Two of a robot's wrist servomotors each drive a shaft beside them through an HTD 8M belt, 15 mm wide, at 1:1. This pulley sits on the motor's shaft, which is 14 mm in diameter and reaches 30 mm from the mounting face, with a 5 mm key from 6 to 28 mm. The motor's pilot stands 3 mm proud of that face. The belt's toothed track lies between 20 and 36 mm from it. The other pulley has 24 teeth and guides the belt on the side away from the motor. Peak torque is 9.8 N·m, speed up to 3,500 rpm, and the room round the shaft has a radius of at least 43 mm. Each robot has two, so 400 are made a year.

A 1:1 drive with a 24-tooth partner needs 24 teeth here, 59.75 mm over the tips. The belt pull is then only 9.8 / 0.0306 = 320 N. That allows 7075 aluminium, which keeps inertia off a fast motor shaft.

The shaft ends 10 mm into the belt track, too short a hold for the pulley. So a 32 mm hub runs 16 mm back toward the motor and stops 1 mm from the pilot, so that the pulley covers the whole key. It also has room for an M5 set screw opposite the keyway, clear of the belt.

Only the motor side has a flange, 66 mm across; the partner guides the other side, and the belt slips on from the open end. The blank is turned, the H8M grooves are milled along the axis and the keyway is broached. The grooves run at full depth right up to the flange. If it were turned in one piece with the teeth, a disc cutter would cut into it, and a finger cutter would leave rounded corners where the belt runs only 0.5 mm from it. So the flange is a separate ring of the same alloy, 66 mm outside, 50 mm inside and 2 mm thick, fitted on a 50 mm step after milling; the groove floors lie on 52.7 mm, so the cutter runs out freely over step and hub. The ring goes on over the hub and is pressed, H7/s6, against the ends of the teeth. The ring's bore has a 0.3 mm chamfer at both ends: one leads it onto the step, and the edge of the step is then staked into the other.

The model, in FreeCAD:

```python
"""Motor pulley. z = 0 is the flange's belt side, 20 mm from the motor's mounting face, and z points away from the motor."""

import math
import FreeCAD as App
import Part
from FreeCAD import Vector

WRIST_MOTOR_SHAFT = 14
PULLEY_TEETH, PULLEY_D, PULLEY_W, PULLEY_FLANGE = 24, 59.75, 16, 66  # HTD 8M
FLANGE_SEAT, FLANGE_T, FLANGE_CHAMFER = 50, 2, 0.3  # the step lies below the groove floors, so that the cutter runs out over it
GROOVE_R, GROOVE_DEPTH, GROOVE_FLANK, GROOVE_TIP = 2.68, 3.53, 11, 0.87  # ISO 13050 H8M, 22 to 27 teeth
GROOVE_AT = PULLEY_D / 2 - GROOVE_DEPTH + GROOVE_R
MOTOR_PULLEY_GAP = 20
KEY_W = 5


def polar(radius, angle, about=(0, 0)):
    return about[0] + radius * math.cos(math.radians(angle)), about[1] + radius * math.sin(math.radians(angle))


def turned(points):
    """Revolves (radius, z) points about the z axis."""
    corners = [Vector(x, 0, z) for x, z in points]
    face = Part.Face(Part.makePolygon(corners + corners[:1]))
    return face.revolve(Vector(0, 0, 0), Vector(0, 0, 1), 360)


def keyway_top(diameter):
    """From the axis to the roof of a hub's keyway."""
    return diameter / 2 + 2.3


def groove_side(side):
    """The ends of the floor's arc and the flank, the middle and end of the tip's arc, and a point off the metal, on one side of the groove on +x."""
    rim, flank, across = PULLEY_D / 2, math.radians(GROOVE_FLANK), GROOVE_FLANK + 90
    tip_angle = GROOVE_FLANK + math.degrees(math.asin((GROOVE_R + GROOVE_TIP - GROOVE_AT * math.sin(flank)) / (rim - GROOVE_TIP)))
    tip_centre = polar(rim - GROOVE_TIP, tip_angle)
    points = (
        polar(GROOVE_R, across, (GROOVE_AT, 0)),
        polar(GROOVE_TIP, across - 180, tip_centre),
        polar(GROOVE_TIP, (across - 180 + tip_angle) / 2, tip_centre),
        polar(rim, tip_angle),
        polar(rim + 1, tip_angle),
    )
    return [Vector(x, side * y, 0) for x, y in points]


def belt_grooves():
    floor_l, flank_l, middle_l, tip_l, air_l = groove_side(1)
    floor_r, flank_r, middle_r, tip_r, air_r = groove_side(-1)
    curves = [
        Part.Arc(floor_l, Vector(GROOVE_AT - GROOVE_R, 0, 0), floor_r),
        Part.LineSegment(floor_r, flank_r),
        Part.Arc(flank_r, middle_r, tip_r),
        Part.LineSegment(tip_r, air_r),
        Part.LineSegment(air_r, air_l),
        Part.LineSegment(air_l, tip_l),
        Part.Arc(tip_l, middle_l, flank_l),
        Part.LineSegment(flank_l, floor_l),
    ]
    groove = Part.Face(Part.Wire([curve.toShape() for curve in curves])).extrude(Vector(0, 0, PULLEY_W))
    return [groove.rotated(Vector(0, 0, 0), Vector(0, 0, 1), 360 * k / PULLEY_TEETH) for k in range(PULLEY_TEETH)]


hole, hub, back, set_screw = WRIST_MOTOR_SHAFT, 32, MOTOR_PULLEY_GAP - 4, -9

r = hole / 2
pulley = turned([
    (r, 0.3 - back), (r + 0.3, -back), (hub / 2, -back), (hub / 2, -FLANGE_T),
    (FLANGE_SEAT / 2, -FLANGE_T), (FLANGE_SEAT / 2, 0), (PULLEY_D / 2, 0), (PULLEY_D / 2, PULLEY_W), (r, PULLEY_W),
])
pulley = pulley.cut(belt_grooves())

keyway = Part.makeBox(keyway_top(hole), KEY_W, back + PULLEY_W, Vector(0, -KEY_W / 2, -back))
set_screw_hole = Part.makeCylinder(2.5, PULLEY_D / 2, Vector(0, 0, set_screw), Vector(-1, 0, 0))
pulley = pulley.cut(keyway).cut(set_screw_hole)

# The flange is a separate ring, pressed and staked on its step after the grooves are milled.
# It is drawn fitted, in one solid with the pulley, without its press fit and the lead-in chamfer at the teeth.
r, rim, c = FLANGE_SEAT / 2, PULLEY_FLANGE / 2, FLANGE_CHAMFER
flange = turned([(r, c - FLANGE_T), (r + c, -FLANGE_T), (rim, -FLANGE_T), (rim, 0), (r, 0)])

result = pulley.fuse(flange).removeSplitter()
Part.show(result)
```
